One rod design is to serve three places in an arm's linkage: driving the forearm, and levelling the hand in two stages. Each kit needs three, so 1,500 a year.

The pivots are M4 screws, 80 mm apart; this length must match the arm's links or the hand tilts. At each end the rod turns freely between faces 4.9 mm apart. The hardest place is the forearm drive. A servo that stalls at 0.15 N m pushes there through a crank whose shortest effective lever is 22.5 mm, so expect about 6.7 N in either direction. Pupils will handle it while they build the arm.

At 6.7 N the danger is buckling, not crushing. A PLA strip 6.6 wide and 3 thick over 80 mm buckles at about π² × 2,500 × 14 / 80² = 54 N, eight times the load. A rib, 2.6 wide and 1.5 high, stiffens it further.

The eyes are 11.4 across and 4.5 thick, which leaves 0.2 on each side between the neighbouring faces. Printed holes come out a tenth or two small, and the screw would bind in them, so the eyes are drilled through at 4.05 after printing. The rod then turns on the screw with little play, and a small countersink on the flat side helps the screw in.

All three rods are the same print, so one spare fits all three places. It prints flat with the rib up: the beads run lengthwise and no support is needed. The edges of the flat side and those on top of the rib and eyes are broken by 0.6 for the pupils' hands. The strip's two upper edges, beside the rib, stay square, as blunt as the printed bead leaves them.

The model, in CadQuery:

```python
"""Rod."""

import math
import cadquery as cq

PIVOT_HOLE = 4.05
EDGE_BREAK = 0.6
LEAD_IN = 0.4
LINK = 80
ROD_T, ROD_BASE, ROD_W, ROD_RIB, EYE_R, ROD_NECK = 4.5, 3, 6.6, 2.6, 5.7, 14


def polar(r, angle, about=(0, 0)):
    return about[0] + r * math.cos(math.radians(angle)), about[1] + r * math.sin(math.radians(angle))


def lever(a, ra, b, rb):
    """Two eyes and the tangents between them."""
    way = math.degrees(math.atan2(b[1] - a[1], b[0] - a[0]))
    spread = math.degrees(math.acos((ra - rb) / math.dist(a, b)))
    return (
        cq.Workplane("XY")
        .moveTo(*polar(ra, way - spread, a))
        .lineTo(*polar(rb, way - spread, b))
        .threePointArc(polar(rb, way, b), polar(rb, way + spread, b))
        .lineTo(*polar(ra, way + spread, a))
        .threePointArc(polar(ra, way + 180, a), polar(ra, way - spread, a))
        .close()
    )


rod = (
    cq.Workplane("XY")
    .box(LINK, ROD_W, ROD_BASE, centered=(False, True, False))
    .union(lever((0, 0), EYE_R, (ROD_NECK, 0), ROD_W / 2 - 0.1).extrude(ROD_BASE))
    .union(lever((LINK, 0), EYE_R, (LINK - ROD_NECK, 0), ROD_W / 2 - 0.1).extrude(ROD_BASE))
    .faces("<Z")
    .edges()
    .chamfer(EDGE_BREAK)
)

rib = (
    cq.Workplane("XY", origin=(0, 0, ROD_BASE))
    .box(LINK, ROD_RIB, ROD_T - ROD_BASE, centered=(False, True, False))
    .pushPoints([(0, 0), (LINK, 0)])
    .circle(EYE_R)
    .extrude(ROD_T - ROD_BASE)
    .edges("|Z")
    .filter(lambda e: abs(e.Center().y) > 1)
    .fillet(9)
    .faces(">Z")
    .edges()
    .chamfer(EDGE_BREAK)
)

result = (
    rod.union(rib)
    .faces("<Z")
    .workplane(origin=(0, 0, 0))  # the screws enter from the flat side
    .pushPoints([(0, 0), (LINK, 0)])
    .cskHole(PIVOT_HOLE, PIVOT_HOLE + 2 * LEAD_IN, 90)
)
```
